This housing ends a robot's forearm and carries the swinging head on one side. Sizes run from the swing axis and the mid-plane.
- Forearm end: a face 183 mm behind, 118 mm wide and 114 high, with six M6 threads and two 5 mm pins at 44 mm radius. It passes on up to 165 N m.
- A 54 mm cable pipe on the centre line ends 9 mm inside that face; its 50 mm way must go on.
- The head turns in a 50 × 66 × 8 mm bearing, 48 to 56 mm to the right, behind a 55 × 63 × 5 mm seal. The head needs all room left of 42 mm, up to 115 mm from the axis.
- Two pinion shafts run lengthwise: 67.5 mm right and 24 up, and 70 right and 17 down. Each has two 26 × 8 mm bearings ending 158 mm behind, and a 16 × 10 mm needle bearing at 43 to 53. Thrust: up to 1.9 kN.
- Two 40 mm motors drive these shafts through pairs of 22 mm spur gears, which run inside the case. They sit in the forearm's open right side, 47.5 mm right and 24 up, and 50 right and 17 down, on a 7.5 mm plate with a gasket against the case's rear face. Eight M3 and three M4 screws hold them and the plate, and two 3 mm pins place it.
- Gears up to 82 mm across, in oil.
- Light; 100 a year.

The case hangs at the end of the arm, so it is aluminium, A356. I cast it solid. All its rooms are round bores reached from the rear face or along the swing axis, so milling makes them without a core, and a few set-ups keep them true to each other.

The body is a prong 100 mm high on the right, joined to the rear flange by a web that starts 125 mm behind the axis, clear of the head. An 84 mm gear room opens outwards, under a cover seat that leans by 6°.

The two shaft bores are cut from the rear face. Each steps down from the 26 mm bearings to the needle bearing. An M27 × 1 thread behind them takes a ring that clamps the outer races, since there is no room for screws round them. The thread's core is bored to 26.1 mm, which its tolerance allows, up to 26.15 mm: at its least, 25.92 mm, the 26 mm bearings would not pass. The program draws this thread, like all others, at its full diameter, and notes the core's size beside it.

Six M6 screws hold by friction: 6 × 8 kN × 0.15 × 44 mm = 317 N m, against 165. One pin enters a hole and the other a slot, so their spacing is free.

The part in FreeCAD (millimetres):

```python
"""Wrist case."""

import math
import FreeCAD as App
import Part
from FreeCAD import Vector

# normals: up, to the robot's left, forward, back
FLAT = App.Placement()
ACROSS = App.Placement(Vector(), App.Rotation(Vector(1, 1, 1), 120))
AHEAD = App.Placement(Vector(), App.Rotation(Vector(1, 0, 0), 90))
BACK = App.Placement(Vector(), App.Rotation(Vector(1, 0, 0), -90))


def polar(r, angle, centre=(0, 0)):
    return centre[0] + r * math.cos(math.radians(angle)), centre[1] + r * math.sin(math.radians(angle))


def heading(start, end):
    return math.degrees(math.atan2(end[1] - start[1], end[0] - start[0]))


def ring_of(circle, count, first=0):
    return [polar(circle / 2, first + 360 * k / count) for k in range(count)]


def oblong(x0, x1, y0, y1, corner=0):
    return [(x0, y0, corner), (x1, y0, corner), (x1, y1, corner), (x0, y1, corner)]


def on(at, z=0, spot=(0, 0), turn=0, flip=False):
    """The plane z above a spot of another, turned about its normal; flipped, it looks back."""
    turned = App.Rotation(Vector(0, 0, 1), turn) * App.Rotation(Vector(1, 0, 0), 180 if flip else 0)
    return at * App.Placement(Vector(spot[0], spot[1], z), turned)


def corners(points):
    """Start, middle and end of each corner (x, y, radius) of an outline."""
    for k, (x, y, *size) in enumerate(points):
        here, r = Vector(x, y, 0), size[0] if size else 0
        if not r:
            yield here, None, here
            continue
        back = (Vector(*points[k - 1][:2], 0) - here).normalize()
        ahead = (Vector(*points[(k + 1) % len(points)][:2], 0) - here).normalize()
        half = back.getAngle(ahead) / 2
        leg = r / math.tan(half)
        middle = here + (back + ahead).normalize() * (r / math.sin(half) - r)
        yield here + back * leg, middle, here + ahead * leg


def outline(points):
    turns = list(corners(points))
    edges = []
    for (start, middle, end), (onward, _, _) in zip(turns, turns[1:] + turns[:1]):
        if middle is not None:
            edges.append(Part.Arc(start, middle, end).toShape())
        if (onward - end).Length > 1e-6:
            edges.append(Part.LineSegment(end, onward).toShape())
    return Part.Face(Part.Wire(edges))


def slab(at, points, z0, z1):
    """Extrudes an outline from z0 to z1."""
    solid = outline(points).extrude(Vector(0, 0, z1 - z0))
    return solid.transformed(on(at, z0).toMatrix())


def rod(at, d, z0, z1, spots=((0, 0),)):
    """Cylinders from z0 to z1."""
    rods = [Part.makeCylinder(d / 2, z1 - z0, Vector(x, y, z0)) for x, y in spots]
    return Part.makeCompound(rods).transformed(at.toMatrix())


def bore(at, *steps):
    """A stepped bore of (diameter, depth) under a face, with a lead-in."""
    profile, top = [(0, 0), (steps[0][0] / 2 + LEAD_IN, 0)], LEAD_IN
    for d, depth in steps:
        profile, top = profile + [(d / 2, -top), (d / 2, -depth)], depth
    profile += [(0, -top), (0, 0)]
    face = Part.Face(Part.makePolygon([Vector(r, 0, z) for r, z in profile]))
    return face.revolve(Vector(0, 0, 0), Vector(0, 0, 1), 360).transformed(at.toMatrix())


def dowel_slot(at, spots, width):
    """Plane and outline of a slot at the second spot. It points at the dowel or pilot at the first, so that their distance is free."""
    r = width / 2
    return on(at, 0, spots[1], heading(*spots)), oblong(-r - DOWEL_FLOAT, r + DOWEL_FLOAT, -r, r, r)


def tap_drill(d):
    return round(d - PITCH[d] + 0.01, 1)


class Bolts:
    """Screws through a joint face, with their heads a grip above it."""

    def __init__(self, at, spots, d, length, grip, passage=0):
        self.at, self.spots, self.d, self.length, self.grip = at, spots, d, length, grip
        self.passage = passage  # the length of the oil way that a plug closes

    @property
    def depth(self):
        return math.ceil(self.length - self.grip + 2 * PITCH[self.d])

    def tapped(self):
        holes = [rod(self.at, self.d, -self.depth, 0, self.spots)]
        if self.passage:
            holes.append(rod(self.at, tap_drill(self.d), -self.passage, 0, self.spots))
        return holes

    def cleared(self, well):
        """Clearance holes, with a well for the head."""
        return [rod(self.at, CLEAR[self.d], 0, self.grip, self.spots),
                rod(self.at, WELL[self.d], self.grip, self.grip + well, self.spots)]


PITCH = {3: 0.5, 4: 0.7, 5: 0.8, 6: 1}  # ISO 261
CLEAR = {6: 6.6}  # ISO 273
WELL = {6: 11}
LEAD_IN, DRAFT = 0.5, 1
TIGHT = 0.02
DOWEL_FLOAT = 0.5  # of a dowel along its slot, each way
SLOPE = math.tan(math.radians(DRAFT))
COVER_WALL = 3
GASKET = 0.5
NIP = 0.2  # a seat is so much shallower for each ring in it, so that the retainer clamps rings that are 0.12 under size

PASSAGE, GUIDE_PIPE = 50, 54
WRIST_LENGTH = 183
TUBE = 110
J5 = on(ACROSS, flip=True)
PRONG, PRONG_INNER, PRONG_OUTER, WRIST_FLANGE, WEB = 100, 42, 88, 14, (-18, 125)
WRIST_RIM = [(TUBE / 2, -TUBE / 2, TUBE / 2 - 1), (TUBE / 2, TUBE / 2, TUBE / 2 - 1), (1.5 - PRONG_OUTER, TUBE / 2 - 2, 14), (-PRONG_OUTER, 0), (1.5 - PRONG_OUTER, 2 - TUBE / 2, 14)]
WRIST_COVER_LEAN, MOTOR_PLATE = 6, 7.5
WRIST_COVER_AT = J5 * App.Placement(Vector(0, 0, 75.5), App.Rotation(Vector(0, 1, 0), -WRIST_COVER_LEAN))
WRIST_RECESS = oblong(-56, 94, -58, 58, PRONG / 2)
PRONG_STEP = 84
J5_RING, J5_SEAT, J5_LIP, J5_ROOM = (50, 66, 8), 48, 61, 84  # crossed roller ring RA5008
J5_FLOOR = J5_SEAT + J5_RING[2] - NIP
J5_SEAL = (55, 63, 5)
SERVO_CIRCLE, SERVO_FLANGE = 46, 5
GEAR_RADIUS = 10
J5_OFFSET, J6_OFFSET = 24, 17  # of the pinions, from their ring gears' axes
PINION_BEARING = (10, 26, 8)  # bore, outside, width
PINION_FACE = 158  # where the bearings end
PINION_RELIEF = 21  # the bore of shoulder and retainer
PINION_NEEDLE = (43, 12, 16, 10)  # a needle bearing behind the head: its place, bore, outside, width
J5_HEIGHT, J6_HEIGHT = 67.5, 70  # of the pinions, along J5: the neck of J6's passes 1 over the teeth of the J5 ring gear
WRIST_SHAFTS = [(-J5_HEIGHT, -J5_OFFSET), (-J6_HEIGHT, J6_OFFSET)]
WRIST_MOTORS, WRIST_MIDDLE = [(x + 2 * GEAR_RADIUS, y) for x, y in WRIST_SHAFTS], (J6_OFFSET - J5_OFFSET) / 2
SHAFT_WAY, WRIST_THROAT, PIPE_SEAT = 16.5, (13, 28), 10  # the throat: diameter, end
PINION_WELL, GEAR_WELL, SCREW_WELL, WELL_FLOOR = 27.2, 25, (8, 3), 163
RETAINER_THREAD = (27, 1, 6.5)  # diameter, pitch, depth; drawn at its full diameter, but its core is bored to 26.1, so that the bearings pass
WRIST_FACE = on(BACK, WRIST_LENGTH)
PLATE_DOWELS, PLATE_DOWEL = [(-39.5, WRIST_MIDDLE), (-72.5, WRIST_MIDDLE)], (3, 12)  # they fix the spur pairs' centres
OIL_SLOT = 6  # between the two gear wells
WRIST_BOLTS = Bolts(on(AHEAD, -WRIST_LENGTH), [polar(44, a) for a in (-104, -62, -21, 21, 62, 104)], 6, 25, WRIST_FLANGE - 1)
WRIST_DOWELS, WRIST_DOWEL = [polar(44, a) for a in (-83, 83)], (5, 16)
WRIST_DOWEL_DEPTH = WRIST_DOWEL[1] / 2 + 1
WRIST_MOTOR_SCREWS = Bolts(WRIST_FACE, [(x + u, y + v) for x, y in WRIST_MOTORS for u, v in ring_of(SERVO_CIRCLE, 4, 45)], 3, 20, GASKET + MOTOR_PLATE + SERVO_FLANGE)
WRIST_PLATE_SCREWS = Bolts(WRIST_FACE, [(-80, WRIST_MIDDLE + 36 * k) for k in (-1, 0, 1)], 4, 16, GASKET + MOTOR_PLATE)  # they clamp the gasket's outer side
J5_RETAINER = (62, 83, 2.5)
J5_RETAINER_SCREWS = Bolts(on(J5, J5_FLOOR), ring_of(73, 8, 22.5), 3, 8, NIP + J5_RETAINER[2])
WRIST_COVER_SCREWS = Bolts(WRIST_COVER_AT, [*(polar(46, a) for a in (-150, -90, 90, 150)), *(polar(46, a, (30, 0)) for a in (-50, 50))], 3, 8, GASKET + COVER_WALL)
OIL_PLUGS = [Bolts(on(on(FLAT, flip=under), 50, (-56, 172 * (1 - 2 * under))), [(0, 0)], 5, 8, 0, passage=25) for under in (False, True)]


def ridged(at, shape, back, front):
    """A slab whose back is drafted both ways from the parting."""
    ridge = [(0, back), (PRONG, back + PRONG * SLOPE), (PRONG, front + 2), (-PRONG, front + 2), (-PRONG, back + PRONG * SLOPE)]
    return slab(at, shape, back, front).common(slab(at * ACROSS, ridge, -WRIST_LENGTH, WRIST_LENGTH))


def prong_outline(inner, half):
    return [(inner - 1, -half, 2), (inner, 0), (inner - 1, half, 2), (1.5 - PRONG_OUTER, half, 14), (-PRONG_OUTER, 0), (1.5 - PRONG_OUTER, -half, 14)]


def wrist_skin():
    half = PRONG / 2
    skin = ridged(BACK, WRIST_RIM, WRIST_LENGTH - WRIST_FLANGE, WRIST_LENGTH)
    for piece in (
        ridged(BACK, prong_outline(-PRONG_INNER - 2, half + 1), PRONG_STEP, WEB[1]),
        slab(BACK, prong_outline(WEB[0], half + 1), WEB[1], WRIST_LENGTH - WRIST_FLANGE + 2),
        ridged(ACROSS, [(-half, -half, half), (PRONG_STEP + 2, -half), (PRONG_STEP + 2, half), (-half, half, half)], 3 - PRONG_OUTER, -PRONG_INNER),
        slab(J5, oblong(0, WEB[1], -half, half), PRONG_INNER, PRONG_INNER + 10),
    ):
        skin = skin.fuse(piece).removeSplitter()
    return skin


face, (place, _, cup, width) = PINION_FACE, PINION_NEEDLE
cuts = [
    slab(WRIST_COVER_AT, WRIST_RECESS, 0, 20),
    rod(J5, J5_ROOM, J5_FLOOR, PRONG_OUTER),
    bore(on(J5, J5_FLOOR), (J5_RING[1], J5_FLOOR - J5_SEAT), (J5_LIP, J5_FLOOR - PRONG_INNER)),
    bore(on(J5, PRONG_INNER, flip=True), J5_SEAL[1:]),
    bore(WRIST_FACE, (GUIDE_PIPE + 0.2, PIPE_SEAT), (PASSAGE, WRIST_LENGTH - WEB[1] + 4)),
    rod(BACK, PINION_WELL, WELL_FLOOR, WRIST_LENGTH, WRIST_SHAFTS),
    rod(BACK, GEAR_WELL, WELL_FLOOR, WRIST_LENGTH, WRIST_MOTORS),
    rod(BACK, SCREW_WELL[0], WELL_FLOOR - SCREW_WELL[1], WELL_FLOOR, WRIST_MOTORS),
    slab(on(BACK, 0, WRIST_MOTORS[0], heading(*WRIST_MOTORS)), oblong(0, math.dist(*WRIST_MOTORS), -OIL_SLOT / 2, OIL_SLOT / 2), WELL_FLOOR, WRIST_LENGTH),
    rod(BACK, RETAINER_THREAD[0], WELL_FLOOR - RETAINER_THREAD[2], WELL_FLOOR, WRIST_SHAFTS),
]
# the steps of the pinions' bores: diameter, end
for d, end in (
    (PINION_BEARING[1], face - 2 * PINION_BEARING[2]),
    (PINION_RELIEF, face - 2 * PINION_BEARING[2] - 1.5),
    (SHAFT_WAY, place + width),
    (cup - TIGHT, place),
    WRIST_THROAT,
):
    cuts.append(rod(BACK, d, end, face, WRIST_SHAFTS))
cuts += [
    rod(WRIST_FACE, PLATE_DOWEL[0] - TIGHT, -PLATE_DOWEL[1] / 2, 0, PLATE_DOWELS),
    rod(WRIST_FACE, WRIST_DOWEL[0], -WRIST_DOWEL_DEPTH, 0, WRIST_DOWELS[:1]),
    slab(*dowel_slot(WRIST_FACE, WRIST_DOWELS, WRIST_DOWEL[0]), -WRIST_DOWEL_DEPTH, 0),
]
cuts += WRIST_BOLTS.cleared(3)
for screws in (WRIST_MOTOR_SCREWS, WRIST_PLATE_SCREWS, J5_RETAINER_SCREWS, WRIST_COVER_SCREWS, *OIL_PLUGS):
    cuts += screws.tapped()
for plug in OIL_PLUGS:
    cuts.append(rod(plug.at, 11, 0, 6))

case = wrist_skin()
for tool in cuts:
    case = case.cut(tool).removeSplitter()

result = case.Solids[0]
Part.show(result)
```
